The driven link of a robot arm bolts to this part, which passes on 34 N m peak and 50 N m of tilting by clamping. From its seat on the gear's 50 mm wide toothed ring, forward positive, the link's face lies at 6; the ring has a 37.98 mm spigot 1.8 mm long, and through both parts go eight M3 link screws in pairs at 30° and 60° of each quarter, and at 0°, 90°, 180° and 270° four M3 × 12 cap screws that must lie below the face, all on a 44 mm circle at 3.9 kN each. Inside, a thin gear rim 35.5 mm across reaches 1.8, a circlip 32.7 mm across reaches 2.3 and a cam nose of 21.2 mm bore and 24.6 mm outside reaches 4.4, the last two at 4,040 rpm; a 15.05 mm tube with a 10.8 mm cable bore is pressed in from −3.2 to 5, and a wave washer (15.3 × 18.6 mm) pushes on the face at −3.2. Yearly need: 2,000.

A 3.9 kN screw presses on π/4 × (5.5² − 3.4²) = 14.7 mm² under its head, or 265 MPa. That is close to the yield of 6061-T6, so the flange is 7075-T6. It is turned, then milled for its twelve holes, with pilot and tube bore finished in one chucking so that the tube runs true to the gear.

Counterbores 3.6 mm deep sink the heads 0.6 mm and leave 2.4 mm under them. On a 50.5 mm disc they stop 0.35 mm from the rim, or 0.15 mm at its edge break.

A 38 mm recess, 2 mm deep, takes the ring's spigot. Inside it the back is relieved to 4.3 mm for rim and circlip, and to 5 mm for the cam nose, which keeps 0.6 mm of axial clearance. The web there is 1.0 mm thick.

A 20 mm hub runs inside the nose with 0.6 mm all round. It lengthens the tube's seat and backs the wave washer. A 1 mm lip at the front stops the tube.

The model, in CadQuery:

```python
"""Output flange."""

import math
import cadquery as cq

EDGE = 0.2  # break on edges and at seams
LEAD = 0.3  # lead-in of pilots and seats
M3_CLEAR = 3.4
FLANGE_D, FLANGE_T = 50.5, 6
BORE = 10.8
OUTPUT_PCD = 44
FLANGE_SCREW_ANGLES = [90 * k for k in range(4)]
OUTPUT_HOLE_ANGLES = [a for a in range(0, 360, 30) if a not in FLANGE_SCREW_ANGLES]
FLANGE_CBORE_D, FLANGE_CBORE_DEPTH = 5.8, 3.6
SPIGOT_D = 38
BEARING_6702 = (15, 21, 4)
FLANGE_PILOT_L, FLANGE_HUB_D, FLANGE_HUB_L, FLANGE_RELIEF_D, FLANGE_RELIEF_DEPTH, FLANGE_LIP = 2, 20, 3.2, 36.4, 4.3, 1
NOSE_WAY_W, NOSE_WAY_DEPTH = 3, 5
NOSE_WAY_D = FLANGE_HUB_D + NOSE_WAY_W


def polar(pcd, angles):
    return [(pcd / 2 * math.cos(math.radians(a)), pcd / 2 * math.sin(math.radians(a))) for a in angles]


inner_edge = cq.selectors.RadiusNthSelector(0)

# disc with the pilot's recess
flange = (
    cq.Workplane("XY")
    .circle(FLANGE_D / 2).extrude(FLANGE_T)
    .faces("|Z").edges().chamfer(EDGE)
    .faces("<Z").workplane().circle(SPIGOT_D / 2).cutBlind(-FLANGE_PILOT_L)
    .faces("<Z").edges(inner_edge).chamfer(LEAD)
)
flange = flange.faces("<Z").workplane().circle(FLANGE_RELIEF_D / 2).cutBlind(-FLANGE_RELIEF_DEPTH)  # room for the circlip and the flexspline's rim
flange = flange.faces("<Z").workplane().circle((NOSE_WAY_D + NOSE_WAY_W) / 2).cutBlind(-NOSE_WAY_DEPTH)  # and for the cam's nose

# hub with the bearing's seat
hub = (
    cq.Workplane("XY", origin=(0, 0, -FLANGE_HUB_L))
    .circle(FLANGE_HUB_D / 2).extrude(FLANGE_HUB_L + NOSE_WAY_DEPTH)
    .faces("<Z").edges().chamfer(EDGE)
)
flange = (
    flange.union(hub)
    .faces("<Z").workplane().circle(BEARING_6702[0] / 2).cutBlind(-(FLANGE_HUB_L + FLANGE_T - FLANGE_LIP))
    .faces("<Z").edges(inner_edge).chamfer(LEAD)
    .faces(">Z").workplane().hole(BORE)
    .faces(">Z").edges(inner_edge).chamfer(LEAD)
)

flange = (
    flange.faces(">Z").workplane(origin=(0, 0, FLANGE_T))
    .pushPoints(polar(OUTPUT_PCD, FLANGE_SCREW_ANGLES))
    .cboreHole(M3_CLEAR, FLANGE_CBORE_D, FLANGE_CBORE_DEPTH)
)
flange = (
    flange.faces(">Z").workplane(origin=(0, 0, FLANGE_T))
    .pushPoints(polar(OUTPUT_PCD, OUTPUT_HOLE_ANGLES))  # the driven link's screws pass through to the bearing's inner ring
    .hole(M3_CLEAR)
)

result = flange
```
